- Lets a temperature sensor sit deep in a motor's winding, insulated from it, and be drawn out again for service.
- Datum: rear face of the winding's circuit board; plus is rearward.
- Board: 1.6 thick, with a 4.6 mm hole.
- Below it, two rounded coil heads leave a gap of about 7 mm at -5, narrowing to about 3 mm at -6.5.
- Resin is poured round everything up to +1.6 and must not get inside.
- An aluminium wall lies from +11.6 to +14.6, with a 6 mm hole in line. The sensor goes in from behind that wall.
- Sensor: 2.4 across, 24 long, two thin leads.
- The winding runs from a 600 V link and reaches 155 °C; the sensor's circuit is low voltage.
- 12,000 a year.

Solid plastic must part the sensor from the winding, with no joint for resin or voltage to cross. So the well is one closed tube, injection moulded in PPS-GF40, which stands the heat.

The wall round the sensor is about 0.9 mm, but only 0.69 mm at the tip, where the outer rounding passes the square corner at the bore's bottom. That is still enough for solid insulation: PPS-GF40 stands over 10 kV/mm, so 0.69 mm holds some 7 kV against the link's 600 V. The wall is thin enough to pass heat. The tip reaches 6.4 mm below the board's rear face and is rounded by 1.5 mm to fit between the coil heads.

A collar, 6.4 mm across, rests on the board and sets the depth. It is 3 mm high, so its top stays out of the resin, and the gate sits there.

The tube ends at 15 mm, just behind the aluminium wall, where the sensor can be reached. The bore is 2.5 mm at the bottom and opens by half a degree a side, so the long core pin draws out. A small flare at the mouth guides the sensor in.

CAD program (OpenSCAD, mm):

```openscad
// Sensor well. A closed tube from between two coils to just behind the aluminium wall: 0.9 of solid plastic, and 0.69 at the tip's rounded corner, parts the sensor from the winding. Its collar rests on the board at z = 0.

$fn = 96;

WELL_D = 4.4;
WELL_BORE = 2.5;
// the collar carries the gate, and stands out of the resin
WELL_IN = 6.4;
WELL_OUT = 15;
WELL_COLLAR_D = 6.4;
WELL_COLLAR_T = 3;
WELL_DRAFT = 0.5;
TIP_R = 1.5;

function slope(angle) = tan(angle);

function arc(centre, radius, from, to, steps = $fn / 4) =
    [for (i = [0 : steps])
        let (a = from + (to - from) * i / steps)
        centre + radius * [cos(a), sin(a)]];

r = WELL_D / 2;
bore = WELL_BORE / 2;
lean = slope(WELL_DRAFT);
floor_z = r - bore - WELL_IN;
mouth = bore + (WELL_OUT - floor_z) * lean;

// centre of the tip's rounded corner, tangent to the end and to the drafted side
tip_z = TIP_R - WELL_IN;
tip_x = r + tip_z * lean - TIP_R / cos(WELL_DRAFT);

module well() {
    rotate_extrude()
        polygon(concat(
            [[0, -WELL_IN]],
            arc([tip_x, tip_z], TIP_R, -90, -WELL_DRAFT),
            [
                [r, 0],
                [WELL_COLLAR_D / 2, 0],
                [WELL_COLLAR_D / 2, WELL_COLLAR_T],
                [mouth + 1, WELL_COLLAR_T],
                [mouth + 1 - WELL_OUT * lean, WELL_OUT],
                [mouth + 0.3, WELL_OUT],
                [mouth, WELL_OUT - 1],
                [bore, floor_z],
                [0, floor_z]
            ]
        ));
}

well();
```
